A robot's turret has an opening in its right side through which fitters reach the leads. A removable cover must close it against dust and splashes and hold the leads that lie behind it.

Requirements, in mm (x forward from the turret's turning axis, z up from the floor, seen from outside):

- Casting face: x −145 to 132, z 195 to 337, with the upper front corner cut off at a slant. Its corner arcs have radius 12 and centres (−133, 207), (120, 207), (120, 283), (56, 325), (−133, 325).
- Opening: x −131 to 118, z 209 to 323, with the same corner slanted, so that a rim about 14 wide is left all round.
- M4 threads at (−137, 203), (124, 203), (125, 287), (55, 330), (−137, 329).
- Foam gasket between, to be squeezed evenly.
- Five cable saddles inside, each with an M4 thread, at (13, 305), (62, 302), (97, 280), (−117, 284), (−117, 244).
- 800 a year.

Only five screws hold this cover, and the two along the bottom are 261 mm apart. Between them the sheet itself must press the foam, so I take 3 mm DC01. It is (3/2)³ = 3.4 times as stiff as 2 mm.

A flat sheet does the whole job. It is laser cut, deburred because fitters handle it, and powder coated. The outline repeats the casting's face, slanted corner and 12 mm radii included, so the gasket is covered right to its edge.

All ten holes are 4.5 mm. Five take the cover's screws. The other five let M4 screws pass from outside into the saddles, so the saddles need no nuts and the leads can be tied to the cover before it is closed.

CAD program (build123d, mm):

```python
"""Turret side cover, drawn flat: x is the brief's x, y is its z, and the thickness runs outward from the inner face on z = 0."""

import math
from collections import namedtuple
from build123d import *

CENTRE = (0, 0)
WIDE_COVER_T = 3
CLEAR = {3: 3.4, 4: 4.5, 5: 5.5, 6: 6.6, 8: 9, 10: 11, 12: 13.5, 14: 15.5}
UP = (Align.CENTER, Align.CENTER, Align.MIN)


def polar(r, degrees, centre=CENTRE):
    return centre[0] + r * math.cos(math.radians(degrees)), centre[1] + r * math.sin(math.radians(degrees))


SIDE = [(-133, 207, 12), (120, 207, 12), (120, 283, 12), (56, 325, 12), (-133, 325, 12)]
SIDE_SPOTS = [(-137, 203), (124, 203), (125, 287), (55, 330), (-137, 329)]
SADDLE_SPOTS = [(13, 305), (62, 302), (97, 280), (-117, 284), (-117, 244)]


def spot(way, level, at=CENTRE):
    """The point at a level along an axis; at holds its other two coordinates, in the order x, y, z."""
    return Vector(*at[:"XYZ".index(way[1])], level, *at["XYZ".index(way[1]):])


def tangents(circles, inset=0.0):
    """For circles (a, b, r) in counter-clockwise order, hollow where r is negative: where the outline joins, passes and leaves each."""
    discs = [(a, b, r - inset) for a, b, r in circles]
    normals = [math.degrees(math.atan2(q[1] - p[1], q[0] - p[0]) - math.acos((p[2] - q[2]) / math.dist(p[:2], q[:2]))) for p, q in zip(discs, discs[1:] + discs[:1])]
    sweeps = [(n - m) % 360 if d[2] > 0 else -((m - n) % 360) for d, m, n in zip(discs, normals[-1:] + normals, normals)]
    return [[polar(d[2], n - s * f, d) for f in (1, 0.5, 0)] for d, n, s in zip(discs, normals, sweeps)]


def contour(circles, inset=0.0, axis="Z", level=0.0):
    """The face inside arcs of those circles and their common tangents, square to an axis."""
    arcs = [[spot("+" + axis, level, p) for p in arc] for arc in tangents(circles, inset)]
    return Face(Wire([edge for a, b in zip(arcs, arcs[1:] + arcs[:1]) for edge in (Edge.make_three_point_arc(*a), Edge.make_line(a[2], b[0]))]))


Plate = namedtuple("Plate", "outline t holes windows taps", defaults=((), (), ()))  # holes: (diameter, spots); taps: (thread, spots)


def outline_face(circles):
    return contour(circles) if len(circles) > 1 else Pos(*circles[0][:2]) * Face(Wire.make_circle(circles[0][2]))


SIDE_PLATE = Plate(SIDE, WIDE_COVER_T, [(CLEAR[4], SIDE_SPOTS + SADDLE_SPOTS)])
plate = SIDE_PLATE

with BuildPart() as part:
    extrude(outline_face(plate.outline), plate.t, dir=(0, 0, 1))
    for window in plate.windows:
        extrude(outline_face(window), plate.t, dir=(0, 0, 1), mode=Mode.SUBTRACT)
    for d, spots in (*plate.holes, *plate.taps):
        with Locations(*spots):
            Cylinder(d / 2, plate.t, align=UP, mode=Mode.SUBTRACT)

result = part.part
```
